On a milling robot, cables roll in a ring-shaped trough between the fixed base and the turntable, and the front half of that ring needs a guard against chips that comes off forward for service. Measured from the turning axis and the floor, the base has a rim at height 88 and four M6 threads at height 103, lying 3° and 12° in front of the side-to-side line on each side, in rib faces at radius 422.3 that lean inward 0.1 mm per mm of height; the turntable passes overhead at 315, and the rear guard stops 1.5 mm behind the side-to-side line. The cables reach radius 402 at height 289, top out at 306 and rise to the turntable within radius 385; water must be able to run out, and we need 1,500 a year.

The guard only keeps chips and hands out, so 1.5 mm DC01 sheet is enough. At this volume a press tool pays, and half a cone with one inward flange leaves it freely.

The wall follows the ribs' lean, from radius 424 at the rim to 402 at the top. That leaves 2 mm beside the cables at height 289. The top turns inward to radius 388, which stiffens the long free edge and still lets the cables rise. The flange lies at 309 to 310.5, above the cables and 4.5 mm under the turntable.

The lower edge stays 1.5 mm above the rim, and the ends stop 1.5 mm short of the side-to-side line, so neither rubs on its neighbour. The holes are 7 mm for M6, because a pressed shell varies. Water runs out through the 1.5 mm gap under the lower edge. A 7 mm drain sits 10 mm above the rim, near the front, and only helps if chips clog that gap. Powder coating follows drilling, so the hole edges are covered too.

The model, in FreeCAD:

```python
"""Front skirt."""

import math
import FreeCAD as App
import Part
from FreeCAD import Vector

RIM_Z = 88
SKIRT_R, SKIRT_TOP_R, SKIRT_TOP, SKIRT_T, SKIRT_HOLE, SKIRT_BEND = 424, 402, 309, 1.5, 776, 5
SKIRT_SLOPE = (SKIRT_R - SKIRT_TOP_R) / (SKIRT_TOP - RIM_Z)
SKIRT_SCREW_Z = 103
SKIRT_ANGLES = (183, 192, 348, 357)
SKIRT_GAP, HEM_GAP = 3, 1.5
HOLE_D, HOLE_DEPTH = 7, 4

lean = math.atan(SKIRT_SLOPE)
top, hem_r, hem_z = SKIRT_TOP + SKIRT_T, SKIRT_R - HEM_GAP * SKIRT_SLOPE, RIM_Z + HEM_GAP


def drill(angle, z):
    """A drill square to the slope of the skirt."""
    a = math.radians(angle)
    r = SKIRT_R - (z - RIM_Z) * SKIRT_SLOPE
    normal = Vector(math.cos(a), math.sin(a), SKIRT_SLOPE).normalize()
    base = Vector(r * math.cos(a), r * math.sin(a), z) + normal * (SKIRT_T - HOLE_DEPTH)
    return Part.makeCylinder(HOLE_D / 2, HOLE_DEPTH + 1, base, normal)


# Both bends share one centre
bend_r = SKIRT_TOP_R + SKIRT_BEND * SKIRT_SLOPE - SKIRT_BEND / math.cos(lean)
bend_z = SKIRT_TOP - SKIRT_BEND


def bend(radius):
    """Start, middle and end of a bend, from the slope to the top."""
    angles = (lean, (lean + math.pi / 2) / 2, math.pi / 2)
    return [Vector(bend_r + radius * math.cos(a), 0, bend_z + radius * math.sin(a)) for a in angles]


outer = bend(SKIRT_BEND + SKIRT_T)
inner = bend(SKIRT_BEND)
hem_in = Vector(hem_r, 0, hem_z)
hem_out = Vector(hem_r + SKIRT_T * math.cos(lean), 0, hem_z + SKIRT_T * math.sin(lean))
hole_top = Vector(SKIRT_HOLE / 2, 0, top)
hole_bottom = Vector(SKIRT_HOLE / 2, 0, SKIRT_TOP)

profile = Part.Wire([
    Part.LineSegment(hem_in, hem_out).toShape(),
    Part.LineSegment(hem_out, outer[0]).toShape(),
    Part.Arc(*outer).toShape(),
    Part.LineSegment(outer[2], hole_top).toShape(),
    Part.LineSegment(hole_top, hole_bottom).toShape(),
    Part.LineSegment(hole_bottom, inner[2]).toShape(),
    Part.Arc(inner[2], inner[1], inner[0]).toShape(),
    Part.LineSegment(inner[0], hem_in).toShape(),
])
skirt = Part.Face(profile).revolve(Vector(0, 0, 0), Vector(0, 0, 1), 360)

# Front half
skirt = skirt.common(Part.makeBox(1000, 500, 400, Vector(-500, -500 - SKIRT_GAP / 2, 0)))

# Skirt screws and drain
drills = [drill(a, SKIRT_SCREW_Z) for a in SKIRT_ANGLES]
drills.append(drill(272, RIM_Z + 10))
skirt = skirt.cut(drills)

result = skirt
Part.show(result)
```
